Please design the bypass housing of a gas flow controller. It takes gas from the body below, leads it past a flow chip and returns it. Take the centre of its underside as datum, x along the flow.

- Below: a flat block with gas taps at x ±5 mm, each inside a 5 mm O-ring counterbore.
- Above: a flat circuit board that roofs the passage. The chip, 2 × 2 × 0.4 mm, hangs from it at the centre with bond wires around it. A 13.5 × 1 mm O-ring seals the board.
- Four M2 screws pass through at x ±8.2, y ±5.3 mm.
- Two dowels, 2 × 5 mm, stand on the block at x ±9.2, y 2.4 mm and must enter the board by 1 mm.

About 83 mL/min, at atmospheric density, passes the chip, whose signal flattens towards 17 m/s. The gas is dry and can reach 10 bar. Room in plan is 34 × 25 mm. We build 2,000 a year.

The gas speed at the chip sets the channel. At 1 × 0.5 mm, 83 mL/min runs at 1.39 cm³/s / 0.5 mm² = 2.8 m/s at atmospheric density. Around the chip its pocket opens the section to 4.6 × 0.8 − 2 × 0.4 = 2.88 mm², so the mean speed there falls to 0.48 m/s. Both are well below where the signal flattens. The channel is open at the top because the board closes it, so a cutter reaches all of it. A 1 mm hole at each end leads down to a tap.

The 2 mm chip is wider than the channel. A round pocket, 4.6 mm across and 0.8 mm deep, leaves 0.4 mm under the chip and about 0.9 mm beyond its corners for the bond wires.

The housing is 4 mm thick, so the 5 mm dowels stand 1 mm into the board. The O-ring groove is 0.75 mm deep and squeezes the cord by 25%. Screws and dowels pass outside it, with at least 0.75 mm of metal between, so no hole breaks the seal. The underside stays flat for the tap rings.

It is milled from 6061-T6, which suits dry gas, then tumbled and anodised.

The model, in build123d:

```python
"""Sensor housing."""

from build123d import *

TAP_PITCH = 10
SENSOR_L, SENSOR_W, SENSOR_H, SENSOR_R = 22, 18, 4, 2
CHANNEL_W = 1
CHANNEL_H = 0.5
CHIP_POCKET = (4.6, 0.8)
SENSOR_GLAND = (15.5, 12.5, 0.75)
TAPS = [(-TAP_PITCH / 2, 0), (TAP_PITCH / 2, 0)]
SENSOR_SCREWS = [(x, y) for x in (-8.2, 8.2) for y in (-5.3, 5.3)]
PILOTS = [(x, 2.4) for x in (-9.2, 9.2)]
PILOT_D = 2
M2_CLEAR = 2.4
DOWN = (Align.CENTER, Align.CENTER, Align.MAX)


def holes(face, places, *steps, mouth=0):
    """Stepped holes into a face of the part being built; each step is (diameter, depth)."""
    with Locations(face), Locations(*places):
        for d, depth in steps:
            Cylinder(d / 2, depth, align=DOWN, mode=Mode.SUBTRACT)
        if mouth:
            Cone(0, mouth / 2, mouth / 2, align=DOWN, mode=Mode.SUBTRACT)


def groove(face, outside, inside, depth):
    with BuildSketch(face) as ring:
        Circle(outside / 2)
        Circle(inside / 2, mode=Mode.SUBTRACT)
    extrude(ring.sketch, -depth, mode=Mode.SUBTRACT)


def sensor_plate(length, width, thickness, y=0):
    with BuildPart() as p:
        with BuildSketch(), Locations((0, y)):
            RectangleRounded(length, width, SENSOR_R)
        extrude(amount=thickness)
        with Locations(*SENSOR_SCREWS):
            Hole(M2_CLEAR / 2)
    return p.part


top = Plane.XY.offset(SENSOR_H)
with BuildPart() as p:
    add(sensor_plate(SENSOR_L, SENSOR_W, SENSOR_H))
    with BuildSketch(top):
        SlotCenterToCenter(TAP_PITCH, CHANNEL_W)
    extrude(amount=-CHANNEL_H, mode=Mode.SUBTRACT)
    holes(top, TAPS, (CHANNEL_W, SENSOR_H))
    holes(top, [(0, 0)], CHIP_POCKET)
    holes(top, PILOTS, (PILOT_D, SENSOR_H))
    groove(top, *SENSOR_GLAND)

result = p.part
```
